Please design the floor of an 80 kg indoor combat robot; we need one. Datum: nose edge, centre line, top face. Positions are (x aft, y to the robot's right), in mm.

Tyres 254 × 78 turn at (339/704, ±255), axles 90 up. Motor feet have M6 holes, 102 × 57, centred (309.3/674.3, ±146); peak torque is 19 N m each. The body covers x 0–900, y ±350, with M8 bolts at (110/521/800, ±318.65) and (868.65, ±250).

Lifter M8 bolts: (416/504/592, ±121), (588, −34/−8) and, sliding ±5 in x, (628.6/740.6, −38/−4). A steel plate underneath takes its chain pull.

Skid nuts, barrel 10: (45, ±140). Accessory nuts, barrel 6.5: (437/557, 160/190), (233/303, ±42), (120/200, −3/113), (747/777, −107), (759/789, 107), (812, 63/97), (556/584, −167.3). The arm's face, 176 wide, crosses deck level at x 5.

The floor has to join many units but does not have to carry the chain pull, so stiffness for little mass matters more than strength. I use 12 mm plywood, cut and drilled on a router and sealed. At peak torque a motor foot pulls on two bolts with up to 19 / 0.102 = 186 N. The wheel's share of the weight, 80 × 9.81 / 4 = 196 N, pulls harder, as it acts 137.5 mm outboard of the foot's inner bolts: the outer two take 196 × 137.5 / 57 = 473 N. Both pulls act at once, and one outer bolt takes half of each, about (186 + 473) / 2 = 330 N. Each foot bolt therefore needs a wide washer under the plywood.

The outline is 900 × 700 mm, to stand under the whole body. Four 260 × 90 mm slots pass the tyres with 6 mm on each side, and leave a 50 mm strip along each edge to carry the body's bolts. Their corners have a 4 mm radius for the cutter.

A notch 9 mm deep and 182 mm wide at the nose clears the arm's face by 4 mm behind and 3 mm at each side. The lifter motor's four holes are slots with 10 mm of travel; all other holes are round.

The part in CadQuery (millimetres):

```python
"""Baseplate."""

import math
import cadquery as cq


def polar(radius, angle):
    return radius * math.cos(math.radians(angle)), radius * math.sin(math.radians(angle))


def chain_centres(pitch, links, small, large):
    """Centre distance of two sprockets under a chain of so many links."""
    free = links - (small + large) / 2
    return pitch / 4 * (free + math.sqrt(free**2 - 2 * ((large - small) / math.pi) ** 2))


SIDES = (-1, 1)
PLATE = 6.35  # quarter-inch stock for 6 mm plate
CLEAR = {3: 3.2, 5: 5.5, 6: 6.6, 8: 9, 10: 10.5}  # clearance holes
TYRE_R = 127
AXLE_X, AXLE_Z, WHEEL_Y = (339, 704), TYRE_R, 255
BASE_L, BASE_W, PLY = 900, 700, 12
DECK = AXLE_Z - 90  # top face of the baseplate
SLOT_X, SLOT_L, SLOT_W, SLOT_R = (334, 708), 260, 90, 4
NOSE_NOTCH = 9  # lets the front panel pass
SKID_X = 45
SKID_Y = 140
MOTOR_Y = 70
GEAR_MODULE = 1
PINION_TEETH = 12
GEAR_TEETH = 72
GEAR_CENTRES, GEAR_CLOCK = GEAR_MODULE * (PINION_TEETH + GEAR_TEETH) / 2, 45
GEAR_DX = polar(GEAR_CENTRES, GEAR_CLOCK)[0]
MOTOR_X = [x - GEAR_DX for x in AXLE_X]
FOOT_AT = 76
FOOT_HOLES = (102, 57)
BODY_H = 160
PANE = 6
ROOF_Z, FRAME_Y, TAIL_X = DECK + BODY_H, BASE_W / 2 - PANE, BASE_L - PANE
INNER_Y, CEILING = FRAME_Y - PLATE, ROOF_Z - PLATE
ARM_SLOT_Y = 91
LUG_HOLE = 19
SIDE_LUGS = (110, 521, 800)
REAR_LUG_Y = 250
PIVOT_X = 570
PIVOT_Z = (DECK + CEILING) / 2
SHAFT_HALF = 128
BULKHEAD_BOLTS_X = (416, 504, 592)
BULKHEAD_BOLT_Y = 121
FIRST = dict(pitch=9.525, roller=6.35, inside=5.72, plate=8.2, leaf=1.2, tooth=5.3, rows=(-5.12, 5.12), small=12, large=45, links=78, slack=0)  # ISO 606 06B-2
SECOND = dict(pitch=12.7, roller=8.51, inside=7.75, plate=11.8, leaf=1.5, tooth=7.2, rows=(0,), small=11, large=34, links=42, slack=0.6)  # ISO 606 08B-1, one at each side of the arm
for stage in (FIRST, SECOND):
    stage["centres"] = chain_centres(stage["pitch"], stage["links"], stage["small"], stage["large"]) - stage["slack"]
COUNTER_X = PIVOT_X - SECOND["centres"]
WORM_PAD_H = 41
WORM_Y, WORM_Z = -21, DECK + PLATE + WORM_PAD_H
WORM_X = COUNTER_X + math.sqrt(FIRST["centres"] ** 2 - (PIVOT_Z - WORM_Z) ** 2)
MOTOR_PLATE_BOLTS = (112, 34)
MOTOR_PLATE_TRAVEL = 10
JACK_X = 588
JACK_BOLTS = 26
SENSOR = (27, 40, 7)
SENSOR_GAP = 2
MAGNET_HEAD = 5.3
MAGNET_OUT = 5
POST_Y = -(SHAFT_HALF + MAGNET_OUT + MAGNET_HEAD + SENSOR_GAP + SENSOR[2])
POST_HOLES = [(s * 14, -20) for s in SIDES]
BATTERY_AT = (497, 175)
TRAY_BOLTS = (120, 30)
CONTROLLER_X = 268
CONTROLLER_BOLTS = (70, 84)
PLUG = (63.5, 46.5, 20.6)
PLUG_TONGUE = 23
PLUG_SCREW_X = 24.5
PLUGS_X = 768
PLUGS_Y = 155
PLUGS_L = 2 * PLUG[0] - PLUG_TONGUE
STAND_SHIFT = 21.5
STAND_BOLTS = 30
STAND_BOLT_Y = 48
FUSE_AT = (812, 80)
FUSE_BOLTS = 34
DRIVER_AT = (160, 34)
CARRIER_BOLTS = [(x, y) for x in (-40, 40) for y in (-37, 79)]


def grid(size, at=(0, 0)):
    """Four points at the corners of a rectangle."""
    return [(at[0] + i * size[0] / 2, at[1] + j * size[1] / 2) for i in SIDES for j in SIDES]


FOOT_BOLTS = [p for x in MOTOR_X for s in SIDES for p in grid(FOOT_HOLES, (x, s * (MOTOR_Y + FOOT_AT)))]
BULKHEAD_BOLTS = [(x, s * BULKHEAD_BOLT_Y) for s in SIDES for x in BULKHEAD_BOLTS_X]
MOTOR_PLATE_HOLES = grid(MOTOR_PLATE_BOLTS, (WORM_X, WORM_Y))
JACK_HOLES = [(JACK_X, WORM_Y + s * JACK_BOLTS / 2) for s in SIDES]
LUGS = [(x, s * INNER_Y, -90 * s) for s in SIDES for x in SIDE_LUGS] + [(TAIL_X - PLATE, s * REAR_LUG_Y, 180) for s in SIDES]
LUG_BOLTS = [(x + polar(LUG_HOLE, a)[0], y + polar(LUG_HOLE, a)[1]) for x, y, a in LUGS]
SKIDS = [(SKID_X, s * SKID_Y) for s in SIDES]
STAND_HOLES = [(PLUGS_X - s * (PLUG_SCREW_X + STAND_SHIFT - PLUGS_L / 2) + k * STAND_BOLTS / 2, s * (PLUGS_Y - STAND_BOLT_Y)) for s in SIDES for k in SIDES]
TRAY_HOLES = grid(TRAY_BOLTS, BATTERY_AT)
CONTROLLER_HOLES = grid(CONTROLLER_BOLTS, (CONTROLLER_X, 0))
FOOTED_HOLES = [
    *[(FUSE_AT[0], FUSE_AT[1] + s * FUSE_BOLTS / 2) for s in SIDES],
    *[(DRIVER_AT[0] + x, DRIVER_AT[1] + y) for x, y in CARRIER_BOLTS],
    *[(PIVOT_X + x, POST_Y + y) for x, y in POST_HOLES],
]
T_NUT_HOLES = TRAY_HOLES + STAND_HOLES + FOOTED_HOLES + CONTROLLER_HOLES
SOLE_HOLES = BULKHEAD_BOLTS + JACK_HOLES
BASE_HOLES = {CLEAR[6]: FOOT_BOLTS + T_NUT_HOLES, CLEAR[8]: SOLE_HOLES + LUG_BOLTS, 10: SKIDS}

wheel_slots = (
    cq.Workplane("XY")
    .pushPoints([(x, s * WHEEL_Y) for x in SLOT_X for s in SIDES])
    .rect(SLOT_L, SLOT_W)
    .extrude(-PLY)
    .edges("|Z")
    .fillet(SLOT_R)
)

part = (
    cq.Workplane("XY")
    .moveTo(BASE_L / 2, 0)
    .rect(BASE_L, BASE_W)
    .extrude(-PLY)
    .moveTo(0, 0)
    .rect(2 * NOSE_NOTCH, 2 * ARM_SLOT_Y)
    .cutBlind(-PLY)
    .edges("|Z")
    .edges(">>X[1]")
    .fillet(SLOT_R)
    .cut(wheel_slots)
    .pushPoints(MOTOR_PLATE_HOLES)
    .slot2D(MOTOR_PLATE_TRAVEL + CLEAR[8], CLEAR[8])
    .cutBlind(-PLY)
)
for d, places in BASE_HOLES.items():
    part = part.pushPoints(places).circle(d / 2).cutBlind(-PLY)

result = part
```
